- Reinforces the sheet floor of a cart where a castor is bolted through it. One design must serve all four corners.
- Datum: the castor's stem axis.
- Floor: 2 mm S355 with a 10.5 mm hole. Its flat underside ends 25 mm from the axis toward the cart's end and 29 mm toward its side, where the bends begin.
- Castor: M10 stem, 25 mm long, with a 44 mm head that seats from below. Washer and locknut on top of the floor take 13.4 mm of the stem.
- Load: 244 N upright, and about 21 N m of tilt when the wheel hits a door sill.
- 8,000 a year; damp floors.

The floor alone is thin for 21 N m on a 44 mm head. A second 2 mm layer at least halves the bending stress there, and the stem still has 21 mm left for its 13.4 mm of washer and nut. I cut the plate from the floor's own S355 sheet, so it welds alike and needs no other stock.

It is 70 mm square but not centred. Two neighbouring edges lie 24 mm from the stem, which keeps them 1 mm off the nearer bend; the other two reach 46 mm inward, where the floor needs the load spread. As both outer edges have the same distance, one plate turned in quarter steps fits every corner. The inner corner is cut off by 25 mm and the others are rounded.

Laser-cut, tumbled, stitch-welded under the floor, then powder coated with it.

The model, in CadQuery:

```python
"""Castor plate. Doubles the base's floor round a castor's stem, which is the z axis."""

import cadquery as cq

T_HEAVY = 2  # thickness of the plate, the same as the floor's
STEM_HOLE = 10.5
PAD, PAD_EDGE, PAD_CHAMFER = 70, 24, 25  # castor plates under the floor: side, stem to the outer edges, inner corner
CORNER_R = 5

plate = (
    cq.Workplane("XY", origin=(-PAD_EDGE, -PAD_EDGE, 0))
    .box(PAD, PAD, T_HEAVY, centered=False)
    .edges("|Z and >X and >Y")
    .chamfer(PAD_CHAMFER)
    .edges("|Z")
    .fillet(CORNER_R)
    .faces(">Z")
    .workplane(origin=(0, 0, 0))
    .hole(STEM_HOLE)
)

result = plate
```
